Design the piece that lifts a sealing strip round a carriage's arm. x runs along the axis from the carriage's middle, y outward from the covers' face, z up from the base's sole.

The strip is steel, 0.15 thick and 22 wide, centred at z 79, and lies on the covers. It must clear the arm's web, which fills x ±110, y 2 to 12, from z 72 up, and may not bend tighter than 75 mm. Behind the arm it must be laid back to within 1 mm of the covers. It runs dry.

The piece sits in a tunnel that travels with it, with its roof at z 91.5 and its outer wall at y 19.5. From x ±110 the wall slopes in, from y 17 to y 6.5 at x ±152; beyond that only y 6.5 is free. It ends by x ±180. From z 72 to 86 the arm runs back from the web through the covers. The web's underside has M4 threads at x ±80, y 7. For transport a tongue 12 x 3 comes up to z 71.5 at x 0, y 7.5, and must hold the carriage. No 2.5 mm probe may get in behind the strip. 800 a year.

Steel strip rubbing dry all day wants acetal. At 800 a year I mill it from plate.

The body is a long lens, which reaches from 1 mm to 14.5 mm off the covers. It is flat over the web, rounded at x ±112 with the permitted 75 mm radius, and falls at about 14° to thin tips at ±160. It fills the room behind the lifted strip, so the probe finds no way in.

Past each tip, across a 7 mm gap, stands a shoe. The strip dives through the gap, and the shoe presses it back to 1 mm from the covers. A foot 3.5 mm thick, 0.5 mm below the strip's edge, joins the shoes to the lens.

A pocket from z 72 up takes the web and leaves a 2.5 mm wall outside it. Below the web 8 mm of solid acetal remains for two screw holes and a 14 x 5 mm slot for the transport tongue.

CAD program (CadQuery, mm):

```python
"""Strip slider. The one piece that the strip rubs on: its lens lifts the strip and fills the room behind it, and a shoe at each end lays it back to 1 mm from the covers."""

import cadquery as cq

CLEAR = {3: 3.4, 4: 4.5, 5: 5.5, 8: 9, 12: 13.5}  # ISO 273 medium
SEAT_Z = 42
BLOCK_H = 30
STRIP_LIFT, STRIP_KNEES, STRIP_R = 14.6, (112, 170), 75  # the strip's way round the arm, from the carriage's middle
SLIDER_GAP, SLIDER_TOP, LENS_TIP, SHOE, SHOE_X, FOOT_T, SLIDER_SCREW = 1, 91, 160, (11, 5, 2), 172.5, 3.5, (80, 7)
STRIP_SLOPE = STRIP_LIFT / (STRIP_KNEES[1] - STRIP_KNEES[0])
SADDLE_Z = SEAT_Z + BLOCK_H
SADDLE_HALF = 110
WEB_OUT = 12
TUNNEL_Z = 91.5
SKIRT_Z = 64
ROOT_W = 6
LOCK_T = 3
LOCK_TONGUE = 12
SIDES = (-1, 1)

LOCK_SLOT = (LOCK_TONGUE + 2, LOCK_T + 2)
SHOES = [(s * SHOE_X, SLIDER_GAP + SHOE[1] / 2) for s in SIDES]


def both_halves(points):
    return points + [(-x, y) for x, y in reversed(points)]


def slider_lens():
    knee, out = STRIP_KNEES[0], STRIP_LIFT - 0.1
    points = both_halves([(LENS_TIP, SLIDER_GAP), (LENS_TIP, out - (LENS_TIP - knee) * STRIP_SLOPE), (knee, out)])
    return (
        cq.Workplane("XY", origin=(0, 0, SKIRT_Z))
        .polyline(points)
        .close()
        .extrude(SLIDER_TOP - SKIRT_Z)
        .edges("|Z")
        .edges(">>Y[-2]")
        .fillet(1)
        .edges("|Z")
        .edges(">Y")
        .fillet(STRIP_R)
    )


def slider_pocket():
    r = 3.5
    return (
        cq.Workplane("XY", origin=(0, 0, SADDLE_Z))
        .box(2 * (SADDLE_HALF + r), WEB_OUT, TUNNEL_Z - SADDLE_Z, centered=(True, False, False))
        .edges("|Z")
        .edges(">Y")
        .fillet(r)
    )


shoes = (
    cq.Workplane("XY", origin=(0, 0, SKIRT_Z))
    .pushPoints(SHOES)
    .rect(*SHOE[:2])
    .extrude(SLIDER_TOP - SKIRT_Z)
    .edges("|Z")
    .fillet(SHOE[2])
)

# a foot under the strip carries the shoes
foot = (
    cq.Workplane("XY", origin=(0, SHOES[0][1], SKIRT_Z))
    .rect(2 * SHOE_X + SHOE[0], SHOE[1])
    .extrude(FOOT_T)
    .edges("|Z")
    .fillet(SHOE[2])
)

slider = slider_lens().union(foot).union(shoes).cut(slider_pocket())

slider = (
    slider.copyWorkplane(cq.Workplane("XY", origin=(0, 0, SADDLE_Z)))
    .pushPoints([(s * SLIDER_SCREW[0], SLIDER_SCREW[1]) for s in SIDES])
    .hole(CLEAR[4])
)

# for the transport tongue
slider = slider.cut(
    cq.Workplane("XY", origin=(0, ROOT_W + LOCK_T / 2, SKIRT_Z))
    .slot2D(*LOCK_SLOT)
    .extrude(SADDLE_Z - SKIRT_Z)
)

result = slider
```
